- Holds the front bearings of a robot's roll shaft at the tip of its forearm.
- Datum: the forearm's end face; distances run forward.
- Forearm: spigot 89.9 mm across, 3 mm long; eight clearance holes for M5 on a 103 mm circle, the first 22.5° from the top, with the screws driven from behind.
- Bearings: two angular contact, 90 mm outside and 13 mm wide each, fixed on the shaft from 4 to 30 mm. Their outer rings must float 1 mm either way.
- Seal: 72 × 85 × 8 mm, running on the shaft ahead of the bearings.
- A flange on the shaft, 106 mm across, turns from 41 mm on.
- Also carried: a hose guide on one M4 screw, and a 4 mm gauge pin, 6 mm deep, for setting the axis to zero. Looking forward, the guide's screw stands 100° to the left of the top, at 26 mm, and the pin 45° to the right, at 32 mm.
- Radial load: up to 6 kN in an overrun.
- Splashed with coolant; 400 a year.

The spigot and the bearings have nearly the same diameter, so one 90 mm bore serves both. It is 31 mm deep: 3 for the spigot, 26 for the bearings and 1 mm of float at each end. It is cut 0.02 mm over size, so that the outer rings can slide.

In front the bore steps down to 85 mm for the seal. The step also ends the bearings' float. Bearing and seal seats are turned in one chucking, since the lip has to run true to the shaft.

With 116 mm outside, the wall round the bearings is 13 mm. That puts the eight M5 threads in its middle, with about 4 mm of metal on either side of the drill. The load alone would need far less. The ring is 40 mm long and ends 1 mm short of the turning flange.

I turn it from hollow 6061-T6 bar; there is no shape here that would repay a casting.

The part in build123d (millimetres):

```python
"""Roll bearing housing."""

import math
from collections import namedtuple
from build123d import *

X = Vector(1, 0, 0)
Z = Vector(0, 0, 1)
BOND = 0.02  # comes onto the seats of outer rings that float, or are slid in with retaining compound
LEAD = 0.5  # lead-in chamfer
PITCH = {3: 0.5, 4: 0.7, 5: 0.8, 6: 1, 8: 1.25, 10: 1.5, 12: 1.75}
TAP_DRILL = {3: 2.5, 4: 3.3, 5: 4.2, 6: 5, 8: 6.8, 10: 8.5, 12: 10.2}
CLEAR = {3: 3.4, 4: 4.5, 5: 5.5, 6: 6.6, 8: 9, 10: 11, 12: 13.5}
POINT, JIG_POINT = 140, 118  # carbide drills; the twist drills of the jigs
ZERO_PIN = (4, 6)  # a gauge with two such pins enters a hole in each of two links only when their axis stands at zero
Round = namedtuple("Round", "out bore start", defaults=((), 0))  # steps (diameter, up to z), outside and inside
Bore = namedtuple("Bore", "point out d depth lead", defaults=(LEAD,))  # from its mouth; out points away from the metal
Holes = namedtuple("Holes", "points out d depth kind sink", defaults=("drill", None))  # drill, jig (drilled in one), tap, ream, or gauge (reamed to its floor); sink: counterbore (d, depth)


def facing(point, out):
    """A place whose z points along out."""
    return Plane(Vector(point), x_dir=Z if abs(out.X) > 0.9 else X - out * out.X, z_dir=out).location


def spaced(count, start=0):
    return tuple(start + 360 * k / count for k in range(count))


def ring(centre, out, pcd, angles):
    return [(facing(centre, out) * Rot(0, 0, a) * Pos(pcd / 2, 0, 0)).position for a in angles]


def bolt_circle(centre, out, circle, depth, kind, sink=None):
    """Tapped or clearance holes for a circle of screws (pcd, angles, thread)."""
    pcd, angles, size = circle
    return Holes(ring(centre, out, pcd, angles), out, size if kind == "tap" else CLEAR[size], depth, kind, sink)


def zero_hole(centre, out, radius):
    """The hole for the zero gauge in a link's outside, square to its axis."""
    return Holes([Vector(centre) + out * radius], out, *ZERO_PIN, "gauge")


def outline(points):
    """A face in XY from corners (x, y) or (x, y, radius)."""
    corners, marks = [Vector(*p[:2]) for p in points], []
    for k, p in enumerate(points):
        here = corners[k]
        back, on = (corners[k - 1] - here).normalized(), (corners[(k + 1) % len(points)] - here).normalized()
        if len(p) < 3 or not p[2]:
            marks.append([here])
            continue
        half = math.acos(back.dot(on)) / 2
        reach = p[2] / math.tan(half)
        marks.append([here + back * reach, here + (back + on).normalized() * (p[2] / math.sin(half) - p[2]), here + on * reach])
    edges = []
    for mark, following in zip(marks, marks[1:] + marks[:1]):
        if len(mark) == 3:
            edges.append(Edge.make_three_point_arc(*mark))
        if (following[0] - mark[-1]).length > 1e-6:
            edges.append(Edge.make_line(mark[-1], following[0]))
    return Face(Wire(edges))


def spun(points, at=Location(), mode=Mode.ADD):
    """Revolves a half section of (radius, z[, corner radius]) about the z of a place."""
    return revolve(at * Plane.XZ.location * outline(points), Axis.Z.located(at), mode=mode)


def contour(steps, start, way, lead=LEAD):
    """Corners (radius, z) of a stepped outside (way 1) or bore (way -1), with its standing edges chamfered."""
    points = []
    for k, (d, end) in enumerate(steps):
        begin, r = steps[k - 1][1] if k else start, d / 2
        broken = [d > 0 and (not 0 <= n < len(steps) or way * (d - steps[n][0]) > 2.5 * lead) for n in (k - 1, k + 1)]
        points += [(r - way * lead, begin), (r, begin + lead)] if broken[0] else [(r, begin)]
        points += [(r, end - lead), (r - way * lead, end)] if broken[1] else [(r, end)]
    return points


def turned(shape, at=Location(), lead=LEAD):
    bore = shape.bore or [(0, shape.out[-1][1])]
    spun(contour(shape.out, shape.start, 1, lead) + contour(bore, shape.start, -1, lead)[::-1], at)


def drilled_depth(holes):
    return holes.depth + {"tap": 3 * PITCH.get(holes.d, 0), "ream": 2}.get(holes.kind, 0)


def pilot_drill(holes):
    return TAP_DRILL[holes.d] if holes.kind == "tap" else round(holes.d - 0.2, 1) if holes.kind in ("ream", "gauge") else holes.d


def machine(*features):
    """Cuts bores and holes from the part that is being built."""
    for f in features:
        r = f.d / 2
        if isinstance(f, Bore):
            mouth = [(r + f.lead, 0), (r, -f.lead)] if f.lead else [(r, 0)]
            spun([(0, 0), *mouth, (r, -f.depth), (0, -f.depth)], facing(f.point, f.out), Mode.SUBTRACT)
            continue
        core, deep = pilot_drill(f) / 2, drilled_depth(f)
        top = [(f.sink[0] / 2, 0), (f.sink[0] / 2, -f.sink[1]), (r, -f.sink[1])] if f.sink else [(r, 0)]
        foot = [(core, -z) for z in sorted({f.depth, deep})] if core < r else []
        tip = deep + core / math.tan(math.radians((JIG_POINT if f.kind in ("jig", "gauge") else POINT) / 2))
        drill = Solid.revolve(Plane.XZ * outline([(0, 0), *top, (r, -f.depth), *foot, (0, -tip)]), 360, Axis.Z)
        add([facing(p, f.out) * drill for p in f.points], mode=Mode.SUBTRACT)


def turned_piece(shape, *features):
    with BuildPart() as piece:
        turned(shape)
        machine(*features)
    return piece.part


FLOAT = 1  # either way, of the bearings that only steady a long shaft
B71913 = (65, 90, 13)
ROLL_SEAL = (72, 85, 8)
NOSE_REAR, NOSE_FRONT, NOSE_D = -203, -163, 116  # from the wrist centre
FOREARM_SPIGOT = 3
NOSE_SCREWS = (103, spaced(8, 22.5), 5)
NOSE_LONG = NOSE_FRONT - NOSE_REAR
NOSE_HOUSING = Round([(NOSE_D, NOSE_LONG)], [(B71913[1] + BOND, FOREARM_SPIGOT + 2 * (FLOAT + B71913[2])), (ROLL_SEAL[1], NOSE_LONG)])
NOSE_THREADS = bolt_circle((0, 0, 0), -Z, NOSE_SCREWS, 15, "tap")
GUIDE_WAY, ROLL_ZERO_ANGLE = X.rotate(Axis.Z, -100), 45  # x points to the top; angles run from there to the right, looking forward
NOSE_CLIP_THREAD = Holes([GUIDE_WAY * NOSE_D / 2 + Z * 26], GUIDE_WAY, 4, 8, "tap")
NOSE_ZERO = zero_hole(Z * 32, X.rotate(Axis.Z, ROLL_ZERO_ANGLE), NOSE_D / 2)

result = turned_piece(NOSE_HOUSING, NOSE_THREADS, NOSE_CLIP_THREAD, NOSE_ZERO)
```
